On a welding robot's upper arm, the screws that hold the elbow's reducer are reached through a round opening, and this part closes it. The opening is 102 mm across, as cast, in a machined boss face of 134 mm diameter. Four M4 threads lie on a 118 mm circle around the same axis, at 45° to the arm's length. The nearest screw head inside is about 60 mm below the face. Dust and weld spatter must stay out; there is no other load than an occasional knock. Yearly need is 30.

At 30 a year a mould would never pay, and the load is next to nothing, so the cap is powder-printed in PA12.

Its flange is 134 mm across and 4 mm thick, flush with the boss, with four 4.5 mm holes. Behind the flange a collar reaches 3 mm into the opening. It is 99 to 100 mm across, which leaves at least 1 mm all round because the opening is a raw casting. The collar centres the cap roughly while the screws go in.

The middle is a 3 mm wall that rises 6 mm above the flange through a short cone. The cone makes the disc stiffer against a knock than a flat one of the same wall. Apart from the four screw holes, the shape is a body of revolution.

CAD program (build123d, mm):

```python
"""Elbow cap."""

import math
from collections import namedtuple
from build123d import *

UP = (0, 0, 1)
RIGHT = (1, 0, 0)
BACK = (0, 1, 0)
HANGING = (Align.CENTER, Align.CENTER, Align.MAX)
CUT = Mode.SUBTRACT
CLEAR = {3: 3.4, 4: 4.5, 5: 5.5, 6: 6.6, 8: 9, 10: 11, 12: 13.5, 16: 17.5, 20: 22}  # ISO 273 medium


def ring(d, count, start=0, about=(0, 0)):
    turns = [math.radians(start + 360 * k / count) for k in range(count)]
    return [(about[0] + d / 2 * math.cos(a), about[1] + d / 2 * math.sin(a)) for a in turns]


def xy(spots, z):
    return [(u, v, z) for u, v in spots]


Reducer = namedtuple("Reducer", "d pcd screw count barrel spigot flange high hub bore hub_pcd hub_screw hub_count pin")
Pin = namedtuple("Pin", "d length at")
SHOULDER_GEAR = Reducer(208, 192, 8, 16, 172, 15, 22, 55, 150, 32, 110, 12, 12, Pin(8, 20, (40, 0)))
ELBOW_GEAR = Reducer(159, 147, 6, 16, 132, 12, 20, 50, 114, 32, 80, 10, 10, Pin(8, 20, (28, 0)))
UPPER_ARM_L = 790
UPPER_ARM_HUBS = [(0, 170, 136, SHOULDER_GEAR), (UPPER_ARM_L, 134, 102, ELBOW_GEAR)]  # place, boss, opening, reducer


def at(point, way=UP, x=None):
    return Location(Plane(origin=point, x_dir=x or (BACK if abs(way[0]) == 1 else RIGHT), z_dir=way))


def holes(points, way, d, depth):
    """Holes in a face that looks along way."""
    with Locations(*[at(p, way) for p in points]):
        Cylinder(d / 2, depth, align=HANGING, mode=CUT)


def outline(*points, mode=Mode.ADD):
    turn = sum(a[0] * b[1] - a[1] * b[0] for a, b in zip(points, points[1:] + points[:1]))
    Polygon(*(points if turn > 0 else points[::-1]), align=None, mode=mode)


def turned(*profile):
    """A solid of revolution about z through (radius, z)."""
    with BuildPart() as p:
        with BuildSketch(Plane.XZ):
            outline(*profile)
        revolve(axis=Axis.Z)
    return p.part


def hub_cap_screws(boss, opening, z=0):
    return ring((boss + opening) / 2, 4, 45, (0, z))


def hub_cap(boss, opening):
    r, inner = boss / 2, opening / 2
    with BuildPart() as p:
        add(turned((0, 7), (inner - 16, 7), (inner - 4, 0), (inner - 4, -3), (inner - 1.5, -3), (inner - 1, 0), (r, 0), (r, 3), (r - 1, 4), (inner - 2, 4), (inner - 15, 10), (0, 10)))
        holes(xy(hub_cap_screws(boss, opening), 4), UP, CLEAR[4], 4)
    return p.part


result = hub_cap(*UPPER_ARM_HUBS[1][1:3])
```
